Aluminium blocks are screwed to the outer face of a robot's suspension beam, each with a lip that rests on the beam's top. This part keeps the lip from lifting as the shock absorbers push up. Block and beam are flush underneath; the beam is 40 mm deep. Measured outward from the beam's face, the blocks are 62.5 or 82.5 mm long, and all are 50 mm wide. Each has two M8 threads from below, 14 mm deep, 48 mm out and 26 mm apart. The block's own two M10 screws carry the shock load of up to 3.1 kN by friction. Only 15 mm is free underneath, where a suspension arm turns. One design should serve both blocks, 600 a year.

Flush undersides allow a flat plate that is bolted to the block and reaches 10 mm under the beam. It is 50 mm wide and 72.5 mm long, so it ends level with the shorter block and fits the longer one as well.

The thickness is 8 mm. An M8 × 20 bolt then has 12 mm of thread in the block, and plate and head together take 13.3 of the 15 mm below.

This is a keeper and not the main load path. If the M10 screws slipped, the full 3.1 kN at a 48 mm lever would bend the section through the bolt holes to about 440 MPa, far past what 5052 can bear. Those screws must therefore be tight.

The laser cuts the outline, its 3 mm corners and the two 9 mm holes from sheet. Anodising suits the wet place.

CAD program (CadQuery, mm):

```python
"""Clamp plate. Holds a carrier block's lip down on the beam; y outward from the beam's face."""

import cadquery as cq

ARM_T, ARM_U = 15, 10
BEAM_U = -80
BOLT_PAIR = 26
BLOCK_SIZE = (50, 58)
CLAMP_T, CLAMP_REACH, CLAMP_BOLT_U = 8, 10, 48  # the plate under each block: how far it reaches under the beam, and its bolts from the beam
CLEAR = {3: 3.4, 4: 4.5, 5: 5.5, 6: 6.6, 8: 9, 10: 11, 12: 13.5}
SHORT_BLOCK = -ARM_U - ARM_T / 2 - BEAM_U

plate = (
    cq.Workplane("XY")
    .center(0, (SHORT_BLOCK - CLAMP_REACH) / 2)
    .rect(BLOCK_SIZE[0], SHORT_BLOCK + CLAMP_REACH)
    .extrude(CLAMP_T)
    .edges("|Z")
    .fillet(3)
)
bolts = (
    cq.Workplane("XY")
    .pushPoints([(-BOLT_PAIR / 2, CLAMP_BOLT_U), (BOLT_PAIR / 2, CLAMP_BOLT_U)])
    .circle(CLEAR[8] / 2)
    .extrude(CLAMP_T)
)

result = plate.cut(bolts)
```
